In a screwdriver's torque clutch, two 3.5 mm balls are carried round by a cam, and this part passes their motion to the bit spindle. Distances run forward from the floor of the cam's tracks. The balls sit opposite each other on a 5.5 mm radius, centres at 1.75 mm, and rise 1 mm when the clutch trips. The cam's crests reach 1.0 mm. A thrust race with a 7 mm bore rests on the balls at 3.5 mm, and its bearing extends to 8.5 mm. The spindle's rear face is at 10 mm, with a cross slot 3.1 mm wide and 2 mm deep. A 3.95 mm shaft runs through the middle, turning separately when the clutch slips. The surrounding bore is 17 mm. Torque is 0.62 N m at most, and no push from the spindle may reach the balls. 4,000 a year are needed, running in grease.

Each ball pushes its pocket with 620 / (2 × 5.5) = 56 N and slides along it at every trip, so the surface must be hard. I take 16MnCr5, turned and milled, case-hardened 0.3 mm deep, with hub and bore ground.

A disc, 16.6 mm across and 2.2 mm thick, fits the 2.5 mm between crests and race. Its 3.6 mm pockets go right through, so the balls touch cam and race directly and can rise freely. A 6.95 mm hub passes through the thrust bearing and centres it. The 4 mm bore runs on the shaft.

The hub ends in two dogs, 2.9 mm wide and 2 mm long. They have 0.2 mm of side play in the spindle's slot and engage it by 1.5 mm. About 0.5 mm is free ahead of them and at the hub's shoulder, so the spindle's push doesn't reach this part.

The model, in FreeCAD:

```python
"""Ball holder. z runs rearward from the dogs' front ends, which lie 11.5 mm ahead of the cam's track floor."""

import FreeCAD as App
import Part
from FreeCAD import Vector

FRONT_THRUST = (7, 15, 5)
BALL_R = 5.5
BALL_POCKET = 3.6
HOLDER_D, HOLDER_T, HOLDER_HUB, DOG_W, DOG_L = 16.6, 2.2, 8.2, 2.9, 2
PLAY = 0.05
STUB_D = 4

hub_d = FRONT_THRUST[0] - PLAY

# dogs, hub and flange, from the bottom up
hub = Part.makeCylinder(hub_d / 2, HOLDER_HUB)
beside_dogs = [
    Part.makeBox(hub_d, HOLDER_D, DOG_L, Vector(x, -HOLDER_D / 2, 0))
    for x in (DOG_W / 2, -DOG_W / 2 - hub_d)
]
flange = Part.makeCylinder(HOLDER_D / 2, HOLDER_T, Vector(0, 0, HOLDER_HUB))
result = hub.cut(beside_dogs).fuse(flange)

# stub bore and ball pockets
bore = Part.makeCylinder(STUB_D / 2, HOLDER_HUB + HOLDER_T)
pockets = [
    Part.makeCylinder(BALL_POCKET / 2, HOLDER_T, Vector(x, 0, HOLDER_HUB))
    for x in (BALL_R, -BALL_R)
]
result = result.cut([bore] + pockets).removeSplitter()

Part.show(result)
```
